The tool flange of a welding robot is a steel tube with a 50 mm bore, because the torch cable runs through it. It needs a gear round it that turns it.

Distances are from the point where its axis crosses the driving gear's at right angles. The tube has a ground seat of 56.06 mm diameter from 46 to 68 mm. At 68 a thin crossed roller bearing begins, 70 mm bore; its inner ring is 75.7 mm across outside and must be held from behind by the gear. The housing round the gear is bored to 81 mm.

The driving gear has 26 teeth of module 3 and turns at the same speed. Peak torque is 48 N m either way, with next to no play, in grease. Yearly need: 4,000.

The tube's wall is only 3 mm, too thin for a keyway, so the gear is pressed on. Its bore is ground to 56.00 mm, which leaves 0.06 mm of interference. That gives about 18 MPa over 22 mm of length. With a friction of 0.12 it holds some 230 N m, against 48. Two M5 set screws at right angles secure it.

The hub is 74 mm across and runs back to 68 mm, where it backs the bearing's inner ring without touching the outer one. The tooth crown is 79.4 mm across and clears the housing by 0.8 mm all round.

The 26 teeth stand on a 45° cone with a face of 8 mm. The material is 16MnCr5: turned, the teeth ball milled, then case hardened, and lapped as a pair with the driving gear. Lapping only adds play, so a shim behind the driving gear, picked in steps of 0.01 mm, closes it to 0.01 mm.

CAD program (build123d, mm):

```python
"""Ring mitre gear."""

import math
from collections import namedtuple
from build123d import *

CENTRE = (0, 0)
LEAD_IN = 0.5
WAYS = {"+X": (1, 0, 0), "-X": (-1, 0, 0), "+Y": (0, 1, 0), "-Y": (0, -1, 0), "+Z": (0, 0, 1), "-Z": (0, 0, -1)}
PITCH = {3: 0.5, 4: 0.7, 5: 0.8, 6: 1, 8: 1.25, 10: 1.5, 12: 1.75, 16: 2}
DRILL_POINT = 140
Holes = namedtuple("Holes", "way level spots kind d depth drilled head lift sink", defaults=(0, 0, 0, 0))


def point(way, level, spot=CENTRE):
    u, v = spot
    return {"X": (level, u, v), "Y": (u, level, v), "Z": (u, v, level)}[way[-1]]


def site(way, level, spot=CENTRE, turn=0):
    """The place on a face, with z along way."""
    across = (0, 1, 0) if way[1] == "X" else (1, 0, 0)
    return Location(Plane(point(way, level, spot), across, WAYS[way])) * Rot(0, 0, turn)


def polar(r, angle, centre=CENTRE):
    return centre[0] + r * math.cos(math.radians(angle)), centre[1] + r * math.sin(math.radians(angle))


def ring(pcd, count, phase=0, centre=CENTRE):
    return [polar(pcd / 2, phase + 360 * k / count, centre) for k in range(count)]


def spun(points):
    """A solid of revolution about z from (radius, z) corners."""
    corners = [p for p, q in zip(points, points[1:] + points[:1]) if p != q]
    return Solid.revolve(Face(Wire.make_polygon([(r, 0, z) for r, z in corners])), 360, Axis.Z)


def drill(*sets):
    """Cuts sets of holes into the piece being built."""
    cutters = []
    for h in sets:
        core = (h.d - PITCH[h.d] if h.kind == "tap" else h.d - 0.2 * (h.kind == "ream")) / 2
        mouth = [(0, h.lift), (h.head / 2, h.lift), (h.head / 2, 0), (h.d / 2, 0)] if h.head else [(0, h.lift), (h.d / 2, h.lift)]
        if h.sink:
            mouth[-1:] = [(h.d / 2 + h.sink, mouth[-1][1]), (h.d / 2 + h.sink, 0), (h.d / 2, -h.sink)]
        tip = core / math.tan(math.radians(DRILL_POINT / 2))
        floor = [(core, -h.depth), (core, -h.drilled), (0, -h.drilled - tip)] if h.drilled else [(0, -h.depth)]
        cutter = spun(mouth + [(h.d / 2, -h.depth)] + floor)
        cutters += [site(h.way, h.level, spot) * cutter for spot in h.spots]
    add(cutters, mode=Mode.SUBTRACT)


LAPPED = 0.005  # each gear's share of the pair's 0.01 mm of play
Wave = namedtuple("Wave", "case_d flange_d output_l screws")
WRIST_WAVE = Wave(80, 94, 20, ring(87, 8, 22.5))
MITRE_MODULE, MITRE_TEETH, MITRE_FACE, MITRE_BACKLASH = 3, 26, 8, LAPPED
WRIST_BEARING = (70, 86, 8)
HEAD_X = 76
MITRE_FRONT, MITRE_BACK = 35, 43
FLANGE_BEARING_X, MITRE_SEAT_D = HEAD_X - WRIST_BEARING[2], 56


def tooth_angle(module, teeth, backlash, r):
    """Half the angle that a 20 degree involute tooth takes up at radius r."""
    involute = lambda a: math.tan(a) - a
    base = module * teeth / 2 * math.cos(math.radians(20))
    return math.degrees((math.pi / 2 - backlash / module) / teeth + involute(math.radians(20)) - involute(math.acos(min(base / r, 1))))


MITRE_CONE = MITRE_MODULE * MITRE_TEETH / math.sqrt(2)
MITRE_TOE = 1 - MITRE_FACE / MITRE_CONE
MITRE_CROWN_R = WRIST_WAVE.case_d / 2 - 0.3  # the driving gear has the same crown, and passes through 80 mm bores when it is fitted
MITRE_HUB_D, MITRE_SET_Z = 74, 57
RING_MITRE_HOLES = [Holes(way, MITRE_HUB_D / 2, [(0, MITRE_SET_Z)], "tap", 5, 10) for way in ("+X", "+Y")]


def on_cone(height, share=1):
    """(radius, z) of the point that stands so high above the pitch cone at the heel, drawn in toward the tip by share."""
    return share * (MITRE_CONE + height) / math.sqrt(2), share * (MITRE_CONE - height) / math.sqrt(2)


def mitre_flank(heights=(-0.85, -0.6, -0.3, 0.1, 0.55, 1.05)):
    """Points up one side of the tooth gap that lies on +x, at the heel; heights in modules."""
    teeth, points = MITRE_TEETH * math.sqrt(2), []
    for height in heights:
        r = MITRE_CONE + height * MITRE_MODULE
        up, aside = polar(r, 180 / teeth - tooth_angle(MITRE_MODULE, teeth, MITRE_BACKLASH, r))
        radius, z = on_cone(up - MITRE_CONE)
        points.append(Vector(radius, aside, z))
    return points


def mitre_root():
    """The bottom of that gap."""
    radius, z = on_cone(-1.25 * MITRE_MODULE)
    return Vector(radius, 0, z)


def mitre_rim():
    """The turned outline of the toothed rim, from the front face to the back."""
    r, z = on_cone(MITRE_MODULE, MITRE_TOE)
    return [(r + z - MITRE_FRONT - 0.6, MITRE_FRONT), (r - 0.6, z), (r, z), (MITRE_CROWN_R, MITRE_CROWN_R * z / r), (MITRE_CROWN_R, MITRE_BACK - 4), (MITRE_HUB_D / 2, MITRE_BACK)]


RING_MITRE = [(MITRE_SEAT_D / 2, MITRE_FRONT), *mitre_rim(), (MITRE_HUB_D / 2, FLANGE_BEARING_X),
              (MITRE_SEAT_D / 2 + LEAD_IN, FLANGE_BEARING_X), (MITRE_SEAT_D / 2, FLANGE_BEARING_X - LEAD_IN)]
profile = RING_MITRE
holes = RING_MITRE_HOLES

left = mitre_flank()
right = [Vector(p.X, -p.Y, p.Z) for p in left]
above = Vector(left[-1].X + 1, 0, left[-1].Z - 1)
cutter = Solid.make_loft([Wire([
    Edge.make_spline([p * share for p in left]), Edge.make_line(left[-1] * share, above * share), Edge.make_line(above * share, right[-1] * share),
    Edge.make_spline([p * share for p in right[::-1]]), Edge.make_three_point_arc(right[0] * share, mitre_root() * share, left[0] * share)])
    for share in (0.7, 1.1)], ruled=True)
with BuildPart() as gear:
    add(spun(profile))
    with PolarLocations(0, MITRE_TEETH):
        add(cutter, mode=Mode.SUBTRACT)
    drill(*holes)

result = gear.part
```
